A detachable foam wing needs a hard end where it meets the fuselage of a 4.2 kg unmanned aeroplane. The rib fills the 17 mm between the fuselage's wing stub and the foam, and continues the stub's aerofoil, 273 mm long and about 37 mm thick. Measured aft from a line 1 mm behind its leading edge and up from the chord line, it locates two carbon sleeves that start at its inner face, 18 mm outside diameter at (75, 6) and 12 mm at (178, 4.5), an M4 thumb screw from the fuselage at (158, 6), and the wing's electrical plug at (116, 6): flange 53 × 12.5 × 1 mm flush with the inner face, body 41 × 10.4 mm, and two 5 mm posts 47 mm apart fore and aft. The wing lifts up to 64 N, which two carbon joiners, 16 and 10 mm in diameter, carry from inside the sleeves into the fuselage; it lives in full sun, and 100 left-hand ribs are made a year.

Solid, a 17 mm rib would be heavy; a flat plate would hold the sleeves over too short a length. I make it a shallow tray: a 1.6 mm web on the wing side, which gives the foam a broad glue face, and a thin rim that follows the aerofoil. The open side faces the fuselage.

Round bosses stand the full 17 mm deep at both sleeves, so each tube is held square. Their bores are 18.2 and 12.2 mm for a glue line, with a chamfer on the wing side. A third boss takes a melted-in M4 insert, because a screw that is undone for every journey would wear out a plastic thread.

The plug sits in a walled opening with a recess 1 mm deep, so its flange ends flush. Two long windows open the web where nothing bears.

At 100 a year a mould does not pay, so it is printed, lying on its web so that rim and bosses rise straight from it. ASA stands the sun.

CAD program (CadQuery, mm):

```python
"""Left root rib. A tray that is open towards the fuselage; it holds the spar sleeves, the wing's plug and the thumb screw's insert.

X runs outboard from the aeroplane's middle, Y aft from 1 mm behind the rib's leading edge, and Z up from 6 mm below the chord line.
"""

import math
import cadquery as cq

PLAY = 0.1  # glue line round the sleeves and the plug
LEAD_IN = 0.5  # chamfer on the sleeves' bores
M4_INSERT = 5
CHORD_Z, ROOT_X, RIB_WIDTH = 6, 105, 17
WING_X = ROOT_X + RIB_WIDTH
FOIL = [(0, 0), (0.003, 1), (0.16, 1.27), (0.6, 1.02)]  # poles, in chords and in heights above the chord
UPPER_SHARE, TRAILING_EDGE = 0.7, 3.2  # blunt like the foam wing's, which has to fill in its mould
RIB_ROW, RIB_WALL = (-1, 272, CHORD_Z, 38), 1.6
RIB_WINDOWS = [((39, 12), 42, 18), ((209, 8), 36, 8)]
MAIN_SPAR, REAR_SPAR = (75, 12), (178, 10.5)  # y, z
MAIN_SLEEVE = (18, 16.2, 455)
REAR_SLEEVE = (12, 10.2, 135.5)
PLUG_Y, PLUG_Z = 116, 12
PLUG_FLANGE = (53, 12.5, 1)
PLUG_PITCH = 47
PLUG_BODY = (41, 10.4)
PLUG_POST = (5, 7)
LOCK_Y = 158


def lead_in(d, mouth, inward, size=LEAD_IN):
    """The chamfer at the mouth of a bore."""
    return cq.Solid.makeCone(d / 2 + size, d / 2 - size, 2 * size, cq.Vector(*mouth), cq.Vector(*inward))


def foil_side(front, rear, z, height):
    """The poles of one surface of an aerofoil; height is negative below the chord."""
    poles = [(front + (rear - front) * u, z + height * v) for u, v in FOIL]
    return [*poles, (rear, z + math.copysign(TRAILING_EDGE / 2, height))]


def foil(front, rear, z, upper, lower):
    above, below = foil_side(front, rear, z, upper), foil_side(front, rear, z, lower)
    return (
        cq.Workplane("YZ", origin=(ROOT_X, 0, 0))
        .bezier(above)
        .lineTo(*below[-1])
        .bezier(below[::-1])
        .close()
    )


front, rear, z, thickness = RIB_ROW
upper, lower = thickness * UPPER_SHARE, thickness * (UPPER_SHARE - 1)
holes = [(MAIN_SPAR, MAIN_SLEEVE[0] + 2 * PLAY), (REAR_SPAR, REAR_SLEEVE[0] + 2 * PLAY)]
plug = [(PLUG_Y, PLUG_Z)]

hollow = foil(front + 2.5, rear - 30, z, upper - RIB_WALL, lower + RIB_WALL).extrude(RIB_WIDTH - RIB_WALL)
rib = foil(front, rear, z, upper, lower).extrude(RIB_WIDTH).cut(hollow)

for place, d in [*holes, ((LOCK_Y, PLUG_Z), M4_INSERT + 3)]:
    rib = rib.pushPoints([place]).circle(d / 2 + RIB_WALL).extrude(RIB_WIDTH)
rib = (
    rib.pushPoints(plug)
    .rect(PLUG_FLANGE[0] + 2 * RIB_WALL, PLUG_FLANGE[1] + 2 * RIB_WALL)
    .extrude(RIB_WIDTH)
)

for place, d in [*holes, ((LOCK_Y, PLUG_Z), M4_INSERT)]:
    rib = rib.pushPoints([place]).circle(d / 2).cutBlind(RIB_WIDTH)
rib = (
    rib.pushPoints(plug)
    .rect(PLUG_BODY[0] + 2 * PLAY, PLUG_BODY[1] + 2 * PLAY)
    .cutBlind(RIB_WIDTH)
    .pushPoints(plug)
    .slot2D(PLUG_PITCH + PLUG_POST[0] + 1, PLUG_POST[0] + 1)
    .cutBlind(RIB_WIDTH)
)
for place, long, high in RIB_WINDOWS:
    rib = rib.pushPoints([place]).slot2D(long, high).cutBlind(RIB_WIDTH)

rib = (
    rib.pushPoints(plug)
    .rect(PLUG_FLANGE[0] + 4 * PLAY, PLUG_FLANGE[1] + 4 * PLAY)
    .cutBlind(PLUG_FLANGE[2])
)
for place, d in holes:
    rib = rib.cut(cq.Workplane(obj=lead_in(d, (WING_X, *place), (-1, 0, 0))))

result = rib
```
